On a carriage that drifts along an exhibit's bridge, two of these wheels run on the front rail and keep the carriage on line. The rail is bare aluminium, 25.4 mm wide, and the M6 axle lies 22 mm above its top. Each wheel turns on two ball bearings of 6 x 19 x 6 mm, with a spacer 9 mm across between their inner rings. The axle's support stands 18.2 mm behind the rail's centre plane. A visitor's push can load one wheel with about 170 N downward and 50 N sideways. Speed is about 120 mm/s, the gallery is quiet, and nobody will grease the rail. Two are needed a year.

A metal wheel on a bare aluminium rail would rattle and mark it. Acetal runs quietly and dry, and turns well from bar, which suits a pair of wheels with no mould to pay for.

The axle height fixes the tread at 44 mm. Flanges of 50 mm diameter reach 3 mm down each side of the rail and are 3 mm thick, enough to take the sideways push. The groove is 26.4 mm wide, so the rail has 0.5 mm of play on each side and does not bind. The whole wheel is 32.4 mm wide and clears the axle's support by 2 mm.

A bearing seat 6 mm deep is bored in each end. At 18.95 mm it grips the 19 mm ring. Spreading the bearings to the ends resists tilting when a flange is pushed. The 16 mm bore between them leaves a shoulder for each outer ring and passes the spacer freely.

CAD program (CadQuery, mm):

```python
"""Guide wheel."""

import cadquery as cq

EDGE = 0.4
GUIDE_D = 50
TREAD_D = 44
GROOVE_W = 26.4
GUIDE_W = 32.4
GUIDE_BORE = 16
WHEEL_BEARING = (6, 19, 6)
WHEEL_SEAT = WHEEL_BEARING[1] - 0.05

depth = WHEEL_BEARING[2]
groove = (
    cq.Workplane("XY")
    .circle(GUIDE_D)
    .circle(TREAD_D / 2)
    .extrude(GROOVE_W / 2, both=True)
)
wheel = (
    cq.Workplane("XY")
    .circle(GUIDE_D / 2)
    .circle(GUIDE_BORE / 2)
    .extrude(GUIDE_W / 2, both=True)
    .faces(">Z")
    .workplane(origin=(0, 0, 0))
    .hole(WHEEL_SEAT, depth)
    .faces("<Z")
    .workplane(origin=(0, 0, 0))
    .hole(WHEEL_SEAT, depth)
    .faces("<Z or >Z")
    .edges()
    .chamfer(EDGE)
    .cut(groove)
)

result = wheel
```
